A robot vacuum's brush roller needs a bearing at its idle end that comes out with the roller when somebody clears hair from it. Take the roller's axis as datum and measure lengths from the middle of the roller, in mm.

A steel pin of 3.02 diameter turns with the roller at 1,200 rpm. The roller's end face is at 70.8. The pin's head, 5 across and 1 thick, starts at 79 and has to keep the bearing on the roller. A rim on the roller, 20.8 across inside, reaches out to 72.5 to keep hair away.

The body's seat opens downward. It starts at 77.3 and is 14.4 wide with a round top of R7.2. A rest closes it 6.6 below the axis, and a stop stands at 80.6. A jam can put 8 N on the bearing. It gets dust and no oil. 200,000 a year.

No oil and plenty of dust call for a plain bearing in acetal, which runs dry on steel. At 8 N the mean pressure is 8 / (3 × 7.7) = 0.35 MPa at 0.19 m/s, and a jam is brief. The seat holds only the outer 3.2 mm of the block, so the load gathers at that end of the bore. If the 1.1 mm of bore inside the seat took it all, that would be 8 / (3 × 1.1) = 2.4 MPa, still far below acetal's yield at about 60 MPa. But with the pin turning it is 2.4 × 0.19 = 0.46 MPa·m/s, and dry acetal bears only about 0.1 for long. Friction makes about 0.3 × 8 × 0.19 = 0.5 W of heat there, which the block stands for seconds, not for minutes. So the roller's motor has to be stopped within seconds of a jam.

The block is 14 mm wide with a round top and a flat foot 6.5 mm below the axis. That shape fits the seat one way up and can't turn with the pin. It has 0.2 mm of room at the top and 0.1 mm under the foot.

It runs from 71 to 80.5 mm. Its inner end reaches 1.5 mm into the roller's rim, so hair has no straight way to the pin. The bore is 3.2 mm. A 5.4 mm counterbore sinks the pin's head below the outer face and leaves about 0.5 mm of end play in all.

The outer end is cored out round the hub, with 1.8 mm walls, so the injection moulding doesn't sink and pull the bore out of round.

CAD program (OpenSCAD, mm):

```openscad
// Roller bearing block. The origin is on the roller's axis at the block's inner end, 71 from the roller's middle; z points outward and y up.

$fn = 96;

RIB = 2;
DRAFT = 1;
RIB_DRAFT = 0.6;
GAP = 0.3;
LEAD_IN = 0.3;
CORE_HALF = 69;
ROLLER_PIN = [3, 16];
ROLLER_PIN_SEAT = 6;
BLOCK = [71, 80.5];
BLOCK_W = 14;

eps = 0.01;
length = BLOCK[1] - BLOCK[0];
head = CORE_HALF - ROLLER_PIN_SEAT + ROLLER_PIN[1] - GAP - BLOCK[0];

// Extrudes a convex outline from start down to end; the draft narrows it toward the end, and over raises it past the start.
module pad(start, end, draft = 0, over = 0) {
    hull() {
        translate([0, 0, start + over - eps])
            linear_extrude(eps)
                children();
        translate([0, 0, end])
            linear_extrude(eps)
                offset(delta = -(start - end) * tan(draft))
                    children();
    }
}

module block_outline(grow, foot) {
    r = BLOCK_W / 2 + grow;
    polygon(concat(
        [[-r - 0.15, foot], [r + 0.15, foot]],
        [for (i = [0 : $fn / 2]) r * [cos(i * 360 / $fn), sin(i * 360 / $fn)]]
    ));
}

// The pin's hole, with a lead-in at its mouth, and the wider recess above it.
module bore() {
    r = (ROLLER_PIN[0] + 0.2) / 2;
    rotate_extrude()
        polygon([
            [0, -eps],
            [r, -eps],
            [r, head - LEAD_IN],
            [r + LEAD_IN, head],
            [5.4 / 2, head],
            [5.4 / 2, length + eps],
            [0, length + eps]
        ]);
}

difference() {
    union() {
        difference() {
            pad(length, 0, RIB_DRAFT) block_outline(0, -6.5);
            pad(length, RIB, DRAFT, over = eps) block_outline(-1.8, -4.7);
        }
        translate([0, 0, 1])
            cylinder(h = length - 1, r1 = 7.8 / 2, r2 = 7.8 / 2 - (length - 1) * tan(DRAFT));
    }
    bore();
}
```
